A crawling toy needs a base that joins its gearbox, front-leg beam and body shell to a lid with 5 mm holes, 5 mm deep, on a 12 mm grid. Take heights from the lid's top, x from its centre and y rearward. The gearbox is 18.4 mm wide, runs from y -12.4 to 52.2, with a hood 9.4 mm wide behind it to 56.3, and stands 2 mm up; ledges at y 9 and 38 on both sides are 0.8 mm proud, with tops at 11.8. A 5.2 mm beam rocks at y -37.3, height 13.3. Shell pins at (±12, -24) and (±24, 36) go in 6.6 mm, 5 mm thick for 1.8 mm, then 3.6 mm to their barbs. The crankshaft, at y 0, height 18.5, has 14 mm flanges, set 1.3 mm off its axis, whose outer faces, at x ±20.3, must not move outward; beyond them it is 9.4 mm thick. An action plate links it to the front legs; its two small eyes, 6.45 mm across, at x ±16.8 to ±18.8, y -35.4, height 7.4, need a rest until these legs are on. Leg bases stand on the lid at both sides, from x ±26.3 between y -24 and 24, and from x ±30 between y 28 and 43. A child assembles everything by hand. Yearly need: 60,000.

Everything stands on one 2 mm plate, moulded in ABS, which is stiff enough for the bearings and springy enough for the hooks.

Four split pegs at (±12, -12) and (±12, 48) hold it in the lid; their barbs stand out 0.2 mm. The shell pins enter 7.6 mm bosses that lie over lid holes, so their barbs open in the free hole below.

The gearbox drops between low stops and under four hooks. A hook gives way by 0.7 mm over 10 mm of height: with a 1.6 mm root, 1.5 × 1.6 × 0.7 / 10² = 1.7 % strain. Windows in the plate under the barbs let the mould form them without slides.

Two lugs, each 3 mm wide, carry the beam in 5.45 mm bores; these do need slides. Ribs tie the lugs to the front bosses.

Notched ribs stand outside the crankshaft's flanges: 0.15 mm at the ribs' foot and, with their draft, 0.24 to 0.3 mm at the height of the flanges. The gearbox can be pressed in from above, and the flanges are then trapped. Two rests, 1.2 mm high, end 1 mm under the action plate's small eyes.

The part in FreeCAD (millimetres):

```python
"""Chassis. z = 0 is the lid's top; SHAFT_Z, HUB and CROWN_AT give heights from the underside of the lid's box, which lies DECK lower."""

import math
import FreeCAD as App
import Part
from FreeCAD import Vector

DRAFT = 1  # degrees
FINE_DRAFT = 0.6  # ribs, bosses and bores
PLAY = 0.25  # running fits, on the diameter
GAP = 0.2  # between faces that pass each other
GRIP = 0.08  # press fits, on the diameter
SLIP = 0.05  # latched pins in their sockets, on the diameter
LEAD_IN = 0.3
BEAD = 0.2  # barbs of the split pegs, on each side
PRONG = 1.25  # thickness of their prongs
TUB_H = 38
LID_H = 26
LID_TOP = 2
PITCH = 12  # grid of the lid's holes
HOLE = 5
COLLAR_H = 3  # under each hole, so that the pegs have long prongs
DECK = TUB_H + LID_H
PLATE = 2
PEG_L = LID_TOP + COLLAR_H  # to the barbs
CHASSIS_W = 52
CHASSIS_Y = (-53.5, 59.5)  # front and rear end
JOINTS = [(s * x * PITCH, y * PITCH) for x, y in ((1, -2), (2, 3)) for s in (-1, 1)]
JOINT_BOSS = 7.6
CHASSIS_PEGS = [(s * PITCH, y * PITCH) for y in (-1, 4) for s in (-1, 1)]
LUG_X = (12.8, 15.8)  # bearings of the beam
LUG_R = 4.4
YOKE_REST = (6, 1.2)  # under the action plate's small eyes until the front legs are on: length, height
CRADLE = (16, 1.8, 14, 5.1)  # ribs outside the crankshaft's flanges, which keep these from moving outward: width, thickness, height, radius of the notch
HOOK_Y = (9, 38)  # hooks that hold the gearbox
GUIDE_Y = (-3, 29)  # side stops of the gearbox
STOP = (2.8, 4.5, 0.15)  # its end stops: thickness, height, play
HOOK = (6, 1.3, 10, 0.6)  # width, thickness, height of the catch, barb
SHAFT_Z = 82.5
PIVOT = 5  # thick part of the shell pins
JOINT_TIP = (3.6, 6.6)  # diameter, depth of its socket
JOINT_PILOT = 1.8  # the shank goes so far into the socket, and takes the bending there
FLANGE = (14, 1.3)  # on the crankshaft: diameter, thickness
HUB = (-37.3, 77.3)
LEVER = (1.9, -5.9)  # pin that enters the action plate
BEAM_D = 5.2
YOKE_X = (16.8, 18.8)  # cheeks of the action plate
CROWN_AT = (12.4, 78)
MOTOR = (20.1, 15.1, 25, 5, 3)  # size 130: diameter, flats, length, end cap, terminals
MOTOR_Y = CROWN_AT[0] + 13.1
CASE_HALF = 9.2
CASE_WALL = 1.5
HOOK_X = CASE_HALF + HOOK[3] + 0.5
CASE_Y = (-12.4, MOTOR_Y + MOTOR[2] + GAP + CASE_WALL)
TAB_HOOD = (4.1, 9.3, 4.7, 1.25)  # over the motor's terminals: length, half height, half width, wall


def slope(angle):
    return math.tan(math.radians(angle))


LEVER_AT = (HUB[0] + LEVER[0], HUB[1] + LEVER[1])


def taper(d, start, end, at=(0, 0), angle=FINE_DRAFT):
    """A round boss or cored hole along z, d across at start and drafted toward end."""
    length = abs(end - start)
    return Part.makeCone(d / 2, d / 2 - length * slope(angle), length, Vector(*at, start), Vector(0, 0, end - start))


def rod(d, start, end, at=(0, 0)):
    """A short seat or pin along z, without draft."""
    return Part.makeCylinder(d / 2, abs(end - start), Vector(*at, min(start, end)))


def barbed_peg(d, start, end, at):
    """A peg for a hole d that runs from start to end and has the same draft; behind it a barb stands out toward +y and -y."""
    way = math.copysign(1, end - start)
    crest, head = end + way * (BEAD + 0.05), d - 2 * abs(end - start) * slope(FINE_DRAFT) - 0.04
    peg = taper(d + GRIP, start, crest, at)
    for s in (-1, 1):
        centre = (at[0], at[1] + s * (BEAD + 0.02))
        peg = peg.fuse(taper(head, crest, crest - way * 0.4, centre, 45))
        peg = peg.fuse(taper(head, crest, crest + way * 0.9, centre, 22))
    return peg


def peg_slit(d, start, end, at):
    """The slit that lets a barbed peg spring; it comes through the wall behind the peg, at start."""
    half, tip = (d + GRIP) / 2 - PRONG, end + math.copysign(1.5, end - start)
    slit = taper(d + 0.34, start, tip, at)
    return slit.common(rib((at[0] - d, at[0] + d), (at[1] - half, at[1] + half), start, tip))


def eye(d, inner, face, at):
    """A bearing along x through (y, z), from inner out past a face, where it has a lead-in."""
    way, r, flare = math.copysign(1, face - inner), d / 2, LEAD_IN + 0.1
    neck, axis = face - way * flare, Vector(way, 0, 0)
    bore = Part.makeCylinder(r, abs(neck - inner), Vector(inner, *at), axis)
    return bore.fuse(Part.makeCone(r, r + flare + 0.1, flare + 0.1, Vector(neck, *at), axis))


def rib(x, y, start, end, angle=FINE_DRAFT):
    """A rib or pocket over the ranges x and y at start, drafted toward end."""
    a, b, length = abs(x[1] - x[0]) / 2, abs(y[1] - y[0]) / 2, abs(end - start)
    inset = length * slope(angle)
    body = Part.makeWedge(-a, 0, -b, inset - b, inset - a, a, length, b, b - inset, a - inset)
    turn = App.Rotation(Vector(1, 0, 0), math.copysign(90, end - start))
    body.Placement = App.Placement(Vector(sum(x) / 2, sum(y) / 2, start), turn)
    return body


def arch(x, middle, height, r, bottom, angle=DRAFT):
    """A round-topped face across x with drafted sides; height is that of its centre."""
    a = math.radians(angle)
    dx, top = r * math.cos(a), height + r * math.sin(a)
    foot = dx + (top - bottom) * math.tan(a)
    corners = [Vector(x, middle - dx, top), Vector(x, middle - foot, bottom), Vector(x, middle + foot, bottom), Vector(x, middle + dx, top)]
    edges = [Part.LineSegment(p, q).toShape() for p, q in zip(corners, corners[1:])]
    edges.append(Part.Arc(corners[3], Vector(x, middle, height + r), corners[0]).toShape())
    return Part.Face(Part.Wire(edges))


def crossing(c1, r1, c2, r2, side):
    """Where two circles cross, on the left (1) or right (-1) of the way from c1 to c2."""
    dx, dy = c2[0] - c1[0], c2[1] - c1[1]
    d = math.hypot(dx, dy)
    along = (d * d + r1 * r1 - r2 * r2) / (2 * d)
    off = side * math.sqrt(r1 * r1 - along * along)
    return c1[0] + (dx * along - dy * off) / d, c1[1] + (dy * along + dx * off) / d


def arc_middle(centre, r, p, q):
    """The middle of the shorter arc from p to q."""
    dx, dy = (p[0] + q[0]) / 2 - centre[0], (p[1] + q[1]) / 2 - centre[1]
    d = math.hypot(dx, dy)
    return centre[0] + r * dx / d, centre[1] + r * dy / d


def plate_outline(z):
    """The drafted plate's outline at z: a slot, a rounded rectangle that fills out its front, and an ear round each rear joint."""
    inset = z * slope(DRAFT)
    half, corner_r, ear_r = CHASSIS_W / 2 - inset, 14 - inset, JOINT_BOSS / 2 + 1.5 - inset
    front, rear = (0, CHASSIS_Y[0] + CHASSIS_W / 2), (0, CHASSIS_Y[1] - CHASSIS_W / 2)
    low = (CHASSIS_W / 2 - 14, CHASSIS_Y[0] + 20 - 33 / 2 + 14)
    high = (CHASSIS_W / 2 - 14, CHASSIS_Y[0] + 20 + 33 / 2 - 14)
    ear = JOINTS[3]
    a = crossing(front, half, low, corner_r, -1)
    b = (half, low[1])
    c = (half, high[1])
    d = crossing(front, half, high, corner_r, 1)
    e = (half, front[1])
    f = (half, ear[1] - math.sqrt(ear_r ** 2 - (half - ear[0]) ** 2))
    g = crossing(rear, half, ear, ear_r, 1)
    low_mid = arc_middle(low, corner_r, a, b)
    high_mid = arc_middle(high, corner_r, c, d)
    slot_mid = arc_middle(front, half, d, e)
    ear_mid = (ear[0] + ear_r, ear[1])

    def right(p):
        return Vector(p[0], p[1], z)

    def left(p):
        return Vector(-p[0], p[1], z)

    curves = [
        Part.Arc(left(a), Vector(0, front[1] - half, z), right(a)),
        Part.Arc(right(a), right(low_mid), right(b)),
        Part.LineSegment(right(b), right(c)),
        Part.Arc(right(c), right(high_mid), right(d)),
        Part.Arc(right(d), right(slot_mid), right(e)),
        Part.LineSegment(right(e), right(f)),
        Part.Arc(right(f), right(ear_mid), right(g)),
        Part.Arc(right(g), Vector(0, rear[1] + half, z), left(g)),
        Part.Arc(left(g), left(ear_mid), left(f)),
        Part.LineSegment(left(f), left(e)),
        Part.Arc(left(e), left(slot_mid), left(d)),
        Part.Arc(left(d), left(high_mid), left(c)),
        Part.LineSegment(left(c), left(b)),
        Part.Arc(left(b), left(low_mid), left(a)),
    ]
    return Part.Wire([curve.toShape() for curve in curves])


def joint_socket(face, at):
    """The hole for a shell pin, down from a face: a seat for its shank, and a bore behind which the barbs open."""
    return rod(JOINT_TIP[0] + SLIP, face, face - JOINT_TIP[1], at).multiFuse([
        rod(PIVOT + SLIP, face, face - JOINT_PILOT + SLIP / 2, at),
        taper(PIVOT + SLIP, face - JOINT_PILOT + SLIP / 2, face - JOINT_PILOT - 1, at, 45),
    ])


def beam_bearing(s):
    return eye(BEAM_D + PLAY, s * (LUG_X[0] - 1), s * LUG_X[1], (HUB[0], HUB[1] - DECK))


def cradle(s):
    width, thick, height, notch = CRADLE
    inner, top = YOKE_X[1] + GAP + FLANGE[1] + 0.15, PLATE + height
    keeper = rib((s * inner, s * (inner + thick)), (-width / 2, width / 2), PLATE, top)
    top_edges = [e for e in keeper.Edges if e.CenterOfMass.z > top - 0.01]
    keeper = keeper.makeChamfer(0.6, [min(top_edges, key=lambda e: abs(e.CenterOfMass.x))])
    return keeper.cut(Part.makeCylinder(notch, 4 * thick, Vector(s * inner - 2 * thick, 0, SHAFT_Z - DECK), Vector(1, 0, 0)))


width, thick, height, _ = HOOK
side, hub = HOOK_X, HUB[1] - DECK
chassis = Part.makeLoft([plate_outline(0), plate_outline(PLATE)], True, True)
for at in JOINTS:
    chassis = chassis.fuse(taper(JOINT_BOSS, PLATE, JOINT_TIP[1], at))
    chassis = chassis.fuse(taper(JOINT_BOSS + 1, PLATE, PLATE + 0.6, at, 45))
    chassis = chassis.cut(joint_socket(JOINT_TIP[1], at))  # the barbs open in the lid's hole below
for at in CHASSIS_PEGS:
    chassis = chassis.fuse(barbed_peg(HOLE, 0, -PEG_L, at))
    chassis = chassis.cut(peg_slit(HOLE, PLATE, -PEG_L, at))
stop_t, stop_h, play = STOP
chassis = chassis.fuse(rib((-CASE_HALF + 2, CASE_HALF - 2), (CASE_Y[0] - play, CASE_Y[0] - play - stop_t), PLATE, PLATE + stop_h))
for s in (-1, 1):
    chassis = chassis.fuse(rib((s * (TAB_HOOD[2] + 0.4), s * (CASE_HALF - 0.6)), (CASE_Y[1] + play, CASE_Y[1] + play + stop_t), PLATE, PLATE + stop_h))
    chassis = chassis.fuse(rib((s * (LUG_X[0] + 0.3), s * (LUG_X[0] + 1.8)), (HUB[0], JOINTS[0][1] - 2.2), PLATE, JOINT_TIP[1] - 0.8))  # ties the beam's bearing to a boss
    chassis = chassis.fuse(rib((s * YOKE_X[0], s * YOKE_X[1]), (LEVER_AT[0] - YOKE_REST[0] / 2, LEVER_AT[0] + YOKE_REST[0] / 2), PLATE, PLATE + YOKE_REST[1]))
    chassis = chassis.fuse(cradle(s))
    for y in GUIDE_Y:
        chassis = chassis.fuse(rib((s * (CASE_HALF + play), s * (CASE_HALF + play + 1.4)), (y - 2.5, y + 2.5), PLATE, PLATE + 3.5))
    for y in HOOK_Y:
        top = PLATE + height
        points = [Vector(s * x, y - width, z) for x, z in [(side, PLATE), (side + thick + 0.3, PLATE), (side + thick, top + 2.6), (side + 0.4, top + 2.6), (CASE_HALF + 0.1, top + 0.6), (CASE_HALF + 0.1, top), (side - 0.12, top)]]
        blade = Part.Face(Part.makePolygon(points + points[:1])).extrude(Vector(0, 2 * width, 0))
        chassis = chassis.fuse(blade.common(rib((-20, 20), (y - width / 2, y + width / 2), PLATE, top + 3)))
        chassis = chassis.cut(rib((s * (CASE_HALF - 1), s * side), (y - width / 2 - 0.3, y + width / 2 + 0.3), 0, PLATE, 0))  # window under the barb
    lug = arch(s * sum(LUG_X) / 2 - 2, HUB[0], hub, LUG_R, PLATE, 2).extrude(Vector(4, 0, 0))
    chassis = chassis.fuse(lug.common(rib((s * LUG_X[0], s * (LUG_X[1] + 0.1)), (HUB[0] - 9, HUB[0] + 9), PLATE, hub + LUG_R + 1)))
    chassis = chassis.cut(beam_bearing(s))

result = chassis.removeSplitter()
Part.show(result)
```
